A toy quadcopter's propeller and its gear wheel share one spindle, of which 1,200,000 are needed a year; all heights are from the face that the wheel stops on. The acetal wheel has a hub 2.8 mm long with a 2.04 mm bore and must not slip at 9.4 mN m, two oiled bronze bushes of 2.00 mm bore are centred at 4.1 and 17.1 mm, and at rest the spindle stands on a plastic pip at -0.8 mm. The propeller's 1.98 mm bore runs from 18.4 to 26.4 mm, with a D-shaped seat above 24.4 mm, its flat 0.67 mm off the axis, and a 1 mm cross screw square to that flat at 23.1 mm, where knocks and turns bend the spindle by up to 40 N mm, outdoors.

A headed blank costs no chips at this volume, and the head, 3.2 mm across and 0.7 mm thick, is the wheel's stop. Boron steel wire heads well soft and can then be hardened right through.

A 2.1 mm knurl, 2.6 mm long, grips the wheel's bore. Above it the shaft is ground to 1.97 mm, which gives the bushes 0.03 mm of running play and lets the wheel slide down to its seat.

The weakest place is the 1.05 mm cross hole. Across its weak direction about 0.19 mm³ of section modulus remains; at roughly 1,100 MPa, for steel tempered to about 42 HRC, that yields at 210 N mm against the 40 needed.

A flat 0.65 mm off the axis on the last 2 mm carries torque with the screw, turns the propeller's hole to the cross hole, and sets its height by its shoulder. Blackening and oil keep off rust.

The part in CadQuery (millimetres):

```python
"""Rotor shaft. z = 0 is the face that the wheel stops on; WHEEL_Z, SHAFT_TOP, CROSS_Z and FLAT_Z are heights above the ground that the craft stands on."""

import cadquery as cq

WHEEL_Z = 68.4
WHEEL_HUB_H = 2.8
SHAFT_D, SHAFT_TOP, KNURL_D, SHAFT_HEAD_D, SHAFT_HEAD_H = 1.97, 94.8, 2.1, 3.2, 0.7
CROSS_Z = 91.5
CROSS_HOLE_D = 1.05
FLAT_Y, FLAT_Z = 0.65, 92.8  # a flat on the shaft's tip turns the propeller's hole to the cross hole, and its shoulder sets the height

cross_hole = (
    cq.Workplane("XZ", origin=(0, 0, CROSS_Z - WHEEL_Z))
    .circle(CROSS_HOLE_D / 2)
    .extrude(SHAFT_D, both=True)
)
flat = cq.Workplane("XY", origin=(0, FLAT_Y, FLAT_Z - WHEEL_Z)).box(
    SHAFT_D, SHAFT_D - FLAT_Y, SHAFT_TOP - FLAT_Z, centered=(True, False, False)
)

shaft = (
    cq.Workplane("XY")
    .circle(SHAFT_HEAD_D / 2)
    .extrude(-SHAFT_HEAD_H)
    .union(cq.Workplane("XY").circle(KNURL_D / 2).extrude(WHEEL_HUB_H - 0.2))
    .union(cq.Workplane("XY").circle(SHAFT_D / 2).extrude(SHAFT_TOP - WHEEL_Z))
    .faces("<Z or >Z")
    .edges()
    .chamfer(0.25)
    .cut(cross_hole)
    .cut(flat)
)

result = shaft
```
